Two plywood octagons, 400 mm over flats, form the face of a tilting test platform. Bolted to metal they drum, so we want a layer between them that deadens the sound.

The gap between the boards is 8 mm, fixed by shoulders on metal pillars. With the boards' centre as datum, these pass through it: four pillars of 20 mm on a 200 mm square; eight M6 screws on a 300 mm circle, the first at 22.5° from the x axis; and a 12 mm stud at x = 178. The octagon's flats are square to x and y.

The layer carries no payload. It moves with the platform from level to vertical in a dry shop, and nothing of it should show beyond the boards. We need 10 a year.

Damping with almost no load calls for a soft sheet that fills the gap. EPDM rubber, 8 mm thick, does so without being squeezed hard, because the pillar shoulders take most of the clamping.

The outline is the boards' octagon set back 4 mm all round, so 392 mm over flats. If the sheet shifts or bulges a little, its edge still stays hidden.

All holes are plain and a little larger than what passes: 6.6 mm for the screws, 20.5 for the pillars and 12.5 for the stud. With thirteen fasteners through it, the mat can't slip down when the platform stands vertical, and it needs no glue.

A laser cuts outline and holes in one go. For ten a year, a cutting die would not pay.

The model, in CadQuery:

```python
"""Damping mat. The boards' centre lies at x = -165, y = 0, so the stud, 178 from it, is at x = 13."""

import math
import cadquery as cq

CLEARANCE = {3: 3.4, 4: 4.5, 5: 5.5, 6: 6.6, 8: 9, 10: 11}
BOARD, BOARD_X, BOARD_PCD = 400, -165, 300  # a regular octagon on eight screws
MAT_T = 8
MAT_INSET = 4
PAYLOAD_PITCH = 200  # the payload stands on four pillars, and its M6 screws go through them into the plate; the boards carry none of it
PILLAR_D = 20
STUD_X = 13
STUD_D = 12


def polar(pcd, angles):
    return [(pcd / 2 * math.cos(math.radians(a)), pcd / 2 * math.sin(math.radians(a))) for a in angles]


def circle(pcd, count, start=0):
    return polar(pcd, [start + 360 * k / count for k in range(count)])


def octagon(inset=0):
    corner_d = (BOARD - 2 * inset) / math.cos(math.radians(22.5))
    return circle(corner_d, 8, start=22.5)


mat = (
    cq.Workplane("XY", origin=(BOARD_X, 0, 0))
    .polyline(octagon(MAT_INSET))
    .close()
    .extrude(MAT_T)
    .faces(">Z")
    .workplane(origin=(BOARD_X, 0, MAT_T))
    .pushPoints(circle(BOARD_PCD, 8, start=22.5))
    .hole(CLEARANCE[6])
    .pushPoints([(STUD_X - BOARD_X, 0)])
    .hole(STUD_D + 0.5)
    .rarray(PAYLOAD_PITCH, PAYLOAD_PITCH, 2, 2)
    .hole(PILLAR_D + 0.5)
)

result = mat
```
